In a small cross slide the piston stands still on its rod while the cylinder body travels 60 mm over it. Two sensors in the body's flanks have to find the piston.
- Bore: 16 mm, air on both sides, 6 bar and at times 8.
- The rod ends in a plain pin 6.03 mm in diameter and 7 mm long, behind an 8 mm shoulder. The joint carries up to 161 N in push and 121 N in pull, and is never opened.
- At the closest point of the travel, 15.6 mm of plain bore remain ahead of that shoulder. The seal may not leave it.
- The sensors need a disc magnet, 12 mm in diameter and 5 mm thick, on the axis.
- One seal, from a standard O-ring with 2 mm cord.
- Yearly need: 50.

Magnet, seal and rod joint have to share 15.6 mm of length. I put the magnet ahead of the rod's pin and the seal around the pin, and arrive at 5 + 0.5 + 7 = 12.5 mm. One behind another, with 1.4 mm of wall between pocket and groove, they would take at least 16 mm.

The magnet is glued into a pocket 5 mm deep in the free end, with 1.9 mm of wall around it. The O-ring groove starts 1.4 mm beyond the pocket's floor. It is 12.8 mm in diameter and 2.6 mm wide, so a 2 mm cord has 1.6 mm of room and is squeezed by a fifth. The lands on both sides are 15.9 mm in diameter.

The 6 mm bore is reamed and the rod pressed in. An interference of 0.03 mm gives roughly 165 MPa at the joint, and about 260 MPa of hoop stress under the groove. Together they would take 6061 past its yield, so the piston is 7075. Grip is far above 161 N. It is turned from bar and left uncoated.

The part in CadQuery (millimetres):

```python
"""Cross piston: z = 0 is its free end, with the magnet; the rod's shoulder bears on the other end, at z = 12.5."""

import cadquery as cq

LEAD_IN = 0.4
CROSS_BORE = 16
CROSS_PISTON_L = 12.5
CROSS_MAGNET = (12, 5)

# Two lands with an O-ring groove between them; the ring is squeezed by a fifth.
before = 6.4
cord = 2
play = 0.1
GROOVE_W = {1.5: 2, 2: 2.6}

piece = (
    cq.Workplane("XY")
    .circle((CROSS_BORE - play) / 2)
    .extrude(CROSS_PISTON_L)
    .faces("<Z").edges().chamfer(LEAD_IN)
)

groove = (
    cq.Workplane("XY")
    .workplane(offset=before)
    .circle(CROSS_BORE / 2)
    .circle((CROSS_BORE - 1.6 * cord) / 2)
    .extrude(GROOVE_W[cord])
)
piece = piece.cut(groove)

# rod seat
piece = piece.faces(">Z").workplane().hole(6)
piece = piece.faces(">Z").edges().chamfer(LEAD_IN)

# magnet
piece = piece.faces("<Z").workplane().hole(CROSS_MAGNET[0] + 0.1, CROSS_MAGNET[1])

result = piece
```
